- Pressure shell of a DN100 butterfly valve, clamped between pipe flanges 52 mm apart. Datum: pipe axis crossing the vertical stem axis.
- Lining: a rigid ring 135.1 +0.06 mm across, pressed in 0.1 to 0.2 tight.
- Eight M16 flange bolts, 22.5° off the centrelines, on a 180 or 190.5 mm circle. The four nearest the stem locate the valve.
- Stem 15.9 mm, ending 87 below the datum. Bushes 20 across fill 68 to 88 mm above and below; one 22 across and 20 long ends flush with the top.
- Top face at 173, 90 across: four M10 clearance holes on a 70 mm circle, on the axes, with nuts beneath.
- Nameplate 26 × 23.5 facing along the pipe, centred at 102; two 2 mm pins, 20 apart.
- Loads: 24 bar test; 13.3 kN disc thrust; 62 N m at the top.
- Damp pits. Room below: 120 mm. 20,000 a year.

The shape is a ring with a neck, which suits a sand casting in iron, parted at mid-width with at least 1.5° of draft. Near its faces the ring is 6.5 mm thick: 2.4 MPa × 67.5 / 6.5 gives 25 MPa at the shell test. At mid-width it is 153 mm across, which clears the free bolts on the 180 mm circle by 5.5 mm.

Four ears, 10 mm thick, have slots that widen outwards from 20 to 23 mm, so they take both bolt circles. The neck is eight-sided, 36 mm across. Its 21.5 mm bore lets the upper 20 mm bush drop to its seat, and the wider top bush closes it. The stem bore stops 88 mm below the axis with 19 mm of iron under it, so no cover can leak.

The top flange is back-faced to 10.5 mm, which gives the nuts a flat seat. Lining bore, faces and bush seats are machined; powder coat covers the outside.

CAD program (CadQuery, mm):

```python
"""Body."""

from math import asin, cos, radians, sin, sqrt, tan
import cadquery as cq

AXIS_Z, TOP_Z = 107, 173  # bottom boss to pipe axis; pipe axis to top flange
FACE_TO_FACE = 52  # EN 558 series 20
FACE_D, CREST_D, BORE_D, BORE_CHAMFER = 148, 153, 135, 0.8
DRAFT, CAST_R, EDGE_R = 1.5, 2.5, 1.5
NECK_AF, BLOCK_W, BLOCK_Z = 36, 38, 118
FLANGE_D, FLANGE_PCD = 90, 70  # diameter and hole circle of ISO 5211 F07; the holes lie on the axes and take M10
FLANGE_T, FLANGE_HOLE_D = 10.5, 10.5  # the holes are ISO 273 fine
COLLAR_D, COLLAR_H = 46, 3  # the flange is back-faced for its nuts outside this collar
EAR_PCD, EAR_W, EAR_T, EAR_R = 188, 39, 10, 2
EAR_ANGLES = [stem + side * 22.5 for stem in (90, 270) for side in (-1, 1)]
SLOT_W, SLOT_INNER_W, SLOT_INNER_PCD = 23, 20, 175  # for the M16 bolts of EN 1092 PN16 (180) and Class 150 (190.5) flanges
WEB_TOP, WEB_BOTTOM, WEB_R = 102.5, -105, 10
TAG_W = 26
TAG_H = 23.5
TAG_Z = 102
TAG_Y = -19
RIVET_D = 2
RIVET_PITCH = 20
RIVET_HOLE_DEPTH = 5
BUSH_D, NECK_BUSH_D, BUSH_L, BUSH_Z = 20, 22, 20, 68  # ISO 4379 sizes, in H7 seats
STEM_BORE_END = -BUSH_Z - BUSH_L  # blind; the lower bush stands on its floor
NECK_BORE_D, NECK_BORE_END = 21.5, 89  # the upper main bush drops through this to its seat


def egg(big_x, big_d, small_x, small_d):
    """Two circles on the x axis, joined by their tangents."""
    big_r, small_r = big_d / 2, small_d / 2
    slant = asin((big_r - small_r) / (big_x - small_x))
    s, c = sin(slant), cos(slant)
    return (
        cq.Workplane("XZ")
        .moveTo(big_x - big_r * s, -big_r * c)
        .threePointArc((big_x + big_r, 0), (big_x - big_r * s, big_r * c))
        .lineTo(small_x - small_r * s, small_r * c)
        .threePointArc((small_x - small_r, 0), (small_x - small_r * s, -small_r * c))
        .close()
    )


def web_outline():
    """Four ears on a rectangular web, with WEB_R where the ears meet its top and bottom."""
    angle, ear_r = radians(EAR_ANGLES[0]), EAR_W / 2
    s, c = sin(angle), cos(angle)
    ear_x, ear_z = EAR_PCD / 2 * c, EAR_PCD / 2 * s

    def blend(height):
        """Ends of the fillet between a web edge at this height and the ear: x on the edge, point on the ear."""
        rise = height + WEB_R - ear_z
        run = sqrt((ear_r + WEB_R) ** 2 - rise**2)
        k = ear_r / (ear_r + WEB_R)
        return ear_x - run, ear_x - k * run, ear_z + k * rise

    top_x, top_ear_x, top_ear_z = blend(WEB_TOP)
    bottom_x, bottom_ear_x, bottom_ear_z = blend(-WEB_BOTTOM)
    side_x, side_z = ear_x + ear_r * s, ear_z - ear_r * c  # outer end of the ear's straight flank
    root_z = (NECK_AF * s - ear_r) / c  # where that flank meets the side of the web
    return (
        cq.Workplane("XZ")
        .moveTo(-top_x, WEB_TOP)
        .lineTo(top_x, WEB_TOP)
        .tangentArcPoint((top_ear_x, top_ear_z), relative=False)
        .tangentArcPoint((side_x, side_z), relative=False)
        .lineTo(NECK_AF, root_z)
        .lineTo(NECK_AF, -root_z)
        .lineTo(side_x, -side_z)
        .tangentArcPoint((bottom_ear_x, -bottom_ear_z), relative=False)
        .tangentArcPoint((bottom_x, WEB_BOTTOM), relative=False)
        .lineTo(-bottom_x, WEB_BOTTOM)
        .tangentArcPoint((-bottom_ear_x, -bottom_ear_z), relative=False)
        .tangentArcPoint((-side_x, -side_z), relative=False)
        .lineTo(-NECK_AF, -root_z)
        .lineTo(-NECK_AF, root_z)
        .lineTo(-side_x, side_z)
        .tangentArcPoint((-top_ear_x, top_ear_z), relative=False)
        .tangentArcPoint((-top_x, WEB_TOP), relative=False)
        .close()
    )


def join(a, b, radius):
    """Fuse two front halves and fillet the seam where their skins meet."""
    skins = a.val().Shells() + b.val().Shells()

    def on_seam(edge):
        p = edge.positionAt(0.5)
        point = cq.Vertex.makeVertex(p.x, p.y, p.z)
        return p.y < -1 and all(skin.distance(point) < 1e-3 for skin in skins)

    return a.union(b).edges().filter(on_seam).fillet(radius)


def body_casting(stock=0):
    """The outside of the body, drafted from its mid-plane; stock lies on both faces and on the top flange."""
    lean, half = tan(radians(DRAFT)), NECK_AF / 2
    flat, under = half * tan(radians(22.5)), TOP_Z - FLANGE_T - COLLAR_H

    webs = (
        web_outline()
        .extrude(EAR_T / 2, taper=2 * DRAFT)
        .faces("<Y")
        .edges()
        .fillet(EAR_R)
    )

    block = (
        cq.Workplane("XZ", origin=(0, 0, BLOCK_Z / 2))
        .rect(BLOCK_W, BLOCK_Z)
        .extrude(half, taper=DRAFT)
        .faces("<Y")
        .edges()
        .fillet(CAST_R)
    )

    flange = (
        cq.Workplane("YZ")
        .polyline([
            (0, under),
            (0, TOP_Z + 1.3 * stock),
            (-FLANGE_D / 2, TOP_Z + 0.8 * stock),
            (-FLANGE_D / 2, under + lean * FLANGE_D / 2),
        ])
        .close()
        .extrude(FLANGE_D, both=True)
        .intersect(cq.Workplane("XY").circle(FLANGE_D / 2).extrude(2 * TOP_Z))
    )

    neck = (  # eight-sided neck and bottom boss
        cq.Workplane("XY", origin=(0, 0, -AXIS_Z))
        .polyline([
            (half + flat * lean, 0),
            (-half - flat * lean, 0),
            (-half, -flat),
            (-flat, -half),
            (flat, -half),
            (half, -flat),
        ])
        .close()
        .extrude(AXIS_Z + TOP_Z - FLANGE_T / 2)
        .edges("|Z")
        .filter(lambda e: e.Center().y < -1)
        .fillet(EDGE_R)
    )
    below = (
        cq.Workplane("YZ")
        .polyline([
            (0, -AXIS_Z),
            (-NECK_AF, -AXIS_Z + lean * NECK_AF),
            (-NECK_AF, -AXIS_Z - 10),
            (0, -AXIS_Z - 10),
        ])
        .close()
        .extrude(NECK_AF, both=True)
    )

    face_r = FACE_D / 2 - stock * (CREST_D - FACE_D) / FACE_TO_FACE
    face_y = -FACE_TO_FACE / 2 - stock
    ring = (
        cq.Workplane("XY")
        .polyline([(0, 0), (CREST_D / 2, 0), (face_r, face_y), (0, face_y)])
        .close()
        .revolve(360, (0, 0, 0), (0, 1, 0))
    )

    front = join(neck.cut(below), flange, CAST_R)
    front = join(front.union(block), ring, CAST_R)
    front = join(front, webs, EAR_R)

    slot = egg(EAR_PCD / 2, SLOT_W, SLOT_INNER_PCD / 2, SLOT_INNER_W).extrude(EAR_T, taper=-2 * DRAFT)
    for angle in EAR_ANGLES:  # bolt slots
        front = front.cut(slot.rotate((0, 0, 0), (0, -1, 0), angle))

    pad = (  # pad for the nameplate
        cq.Workplane("XZ", origin=(0, -half, TAG_Z))
        .placeSketch(cq.Sketch().rect(TAG_W + 3, TAG_H + 3).vertices().fillet(1.5).reset())
        .extrude(-TAG_Y - half, taper=20)
    )
    return front.mirror("XZ", union=True).union(pad)


# seat bore
r, y, c = BORE_D / 2, FACE_TO_FACE / 2, BORE_CHAMFER
seat_bore = (
    cq.Workplane("XY")
    .polyline([(0, -y), (r + c, -y), (r, c - y), (r, y - c), (r + c, y), (0, y)])
    .close()
    .revolve(360, (0, 0, 0), (0, 1, 0))
)

# stem bore, with a 140 degree lead-in to the main bushes and a 90 degree one to the neck bush
lead_in = (NECK_BORE_D - BUSH_D) / 2 / tan(radians(70))
neck_seat = TOP_Z - BUSH_L - 1
stem_bore = (
    cq.Workplane("XZ")
    .polyline([
        (0, STEM_BORE_END),
        (BUSH_D / 2, STEM_BORE_END),
        (BUSH_D / 2, NECK_BORE_END - lead_in),
        (NECK_BORE_D / 2, NECK_BORE_END),
        (NECK_BORE_D / 2, neck_seat),
        (NECK_BUSH_D / 2, neck_seat),
        (NECK_BUSH_D / 2, TOP_Z - 0.5),
        (NECK_BUSH_D / 2 + 0.5, TOP_Z),
        (0, TOP_Z),
    ])
    .close()
    .revolve(360, (0, 0, 0), (0, 1, 0))
)

flange_holes = (
    cq.Workplane("XY", origin=(0, 0, TOP_Z))
    .polarArray(FLANGE_PCD / 2, 0, 360, 4)
    .circle(FLANGE_HOLE_D / 2)
    .extrude(-FLANGE_T - COLLAR_H)
)
back_facing = (
    cq.Workplane("XY", origin=(0, 0, TOP_Z - FLANGE_T))
    .circle(FLANGE_D)
    .circle(COLLAR_D / 2)
    .extrude(-2 * COLLAR_H)
)
rivet_holes = (
    cq.Workplane("XZ", origin=(0, TAG_Y, TAG_Z))
    .rarray(RIVET_PITCH, 1, 2, 1)
    .circle(RIVET_D / 2)
    .extrude(-RIVET_HOLE_DEPTH)
)

result = (
    body_casting()
    .cut(seat_bore)
    .cut(stem_bore)
    .cut(flange_holes)
    .cut(back_facing)
    .cut(rivet_holes)
)
```
